- Fixes a pusher motor to the tail end of a drone's fuselage.
- Datum: the motor's seating face, z aft.
- Motor: four M4 threads, 6 mm deep, on a 30 mm circle; fixed by M4 × 8 cap screws with 7 mm heads. Its shaft end must stay free. Its base has four air windows of 9 mm, centred 13.5 mm from the axis, midway between the threads; the three power leads pass one of them, in a rubber grommet for a 9 mm hole. A 2 mm sensor lead leaves the base beside the shaft, centred 4.5 mm from the axis.
- Fuselage end: nylon, 50 mm across outside, ending at z -3, with a bore of 46.2 mm that runs in to z -21.5. Three radial M3 × 6 screws at z -15, 120° apart, with their heads seated 24.8 mm from the axis.
- Loads: 85 N forward, 2.5 N m of torque.
- Outdoors, warm motor.
- 100 a year.

Everything here is round and concentric, so it is a turned cup, with the holes drilled afterwards. Aluminium 6061-T6 holds threads and stands the motor's heat; nylon would creep under the motor screws.

The flange is 50 mm across, flush with the body, and passes the 85 N straight into the fuselage's end. A 46 mm spigot centres the cup. The torque puts 2.5 / (3 × 0.023) = 36 N on each radial screw.

The end wall is 3 mm, so an M4 × 8 screw reaches 5 mm into the motor. The screw heads extend to 18.5 mm from the axis, and the 38 mm bore clears them by 0.5 mm. That leaves a 4 mm side wall, all of which the M3 screws use as thread. A 12 mm centre hole frees the shaft and clears the sensor's lead by 0.5 mm, and four 9 mm holes line up with the motor's windows for air and leads.

The part in build123d (millimetres):

```python
"""Motor mount. The dark firewall: a cup that three radial screws hold in the tail cone. z points aft from its face."""

from build123d import *

CUT = Mode.SUBTRACT
LENGTH = 1260
THRUST_Z = 221
HULL = [  # x, half width, belly, crown, height of the widest line, fullness above and below it
    (0, 0, 130, 130, 130, 2.1, 2.3),
    (8, 23, 112, 151, 130, 2.1, 2.4),
    (30, 45, 100, 174, 132, 2.2, 2.7),
    (70, 69, 91, 200, 137, 2.3, 3.1),
    (130, 87, 86, 220, 142, 2.4, 3.5),
    (200, 95, 84, 233, 146, 2.4, 3.5),
    (290, 98, 85, 243, 151, 2.4, 3.5),
    (400, 97, 87, 249, 155, 2.4, 3.5),
    (520, 95, 91, 250, 158, 2.4, 3.5),
    (620, 90, 97, 249, 161, 2.4, 3.5),
    (720, 79, 108, 247, 166, 2.4, 3.5),
    (830, 63, 126, 245, 176, 2.4, 3.4),
    (930, 48, 145, 244, 187, 2.4, 3.2),
    (1020, 37, 161, 244, 197, 2.4, 3.0),
    (1130, 29, 178, 245, 209, 2.3, 2.6),
    (1210, 26, 191, 246, 218, 2.1, 2.1),
    (LENGTH, 25, 196, 246, THRUST_Z, 2, 2),
]
MOUNT_D, MOUNT_BORE, MOUNT_DEPTH, FIREWALL = 46, 38, 21, 3
MOUNT_SCREW_X, MOUNT_SCREW_R = 1245, 24.8
PUSHER_CIRCLE, PUSHER_HOLE, MOUNT_VENT_R, MOUNT_VENT_D, MOUNT_CENTRE_D = 30, 4.3, 13.5, 9, 12
AFT = Rot(0, 90, 0)
ON_FIREWALL = Pos(LENGTH, 0, THRUST_Z) * AFT
MOUNT_SCREWS = [Pos(MOUNT_SCREW_X, 0, THRUST_Z) * Rot(a, 0, 0) * Pos(0, 0, MOUNT_SCREW_R) for a in (0, 120, 240)]
HERE = Location()


def peg(diameter, start, end, place=HERE):
    """A cylinder along the place's z."""
    return Solid.make_cylinder(diameter / 2, end - start).moved(place * Pos(0, 0, start))


spigot, bore, flange = MOUNT_D / 2, MOUNT_BORE / 2, HULL[-1][1]
with BuildPart() as mount:
    with BuildSketch(Plane.XZ):
        Polygon((MOUNT_CENTRE_D / 2, 0), (MOUNT_CENTRE_D / 2, -FIREWALL), (bore, -FIREWALL), (bore, -MOUNT_DEPTH), (spigot - 1, -MOUNT_DEPTH),
                (spigot, 1 - MOUNT_DEPTH), (spigot, -FIREWALL), (flange, -FIREWALL), (flange, 0), align=None)
    revolve(axis=Axis.Z)
    with BuildSketch():
        with PolarLocations(PUSHER_CIRCLE / 2, 4, 45):
            Circle(PUSHER_HOLE / 2)
        with PolarLocations(MOUNT_VENT_R, 4):
            Circle(MOUNT_VENT_D / 2)
    extrude(amount=-FIREWALL, mode=CUT)
    add([peg(3, -8, 0, ON_FIREWALL.inverse() * at) for at in MOUNT_SCREWS], mode=CUT)  # M3

result = mount.part
```
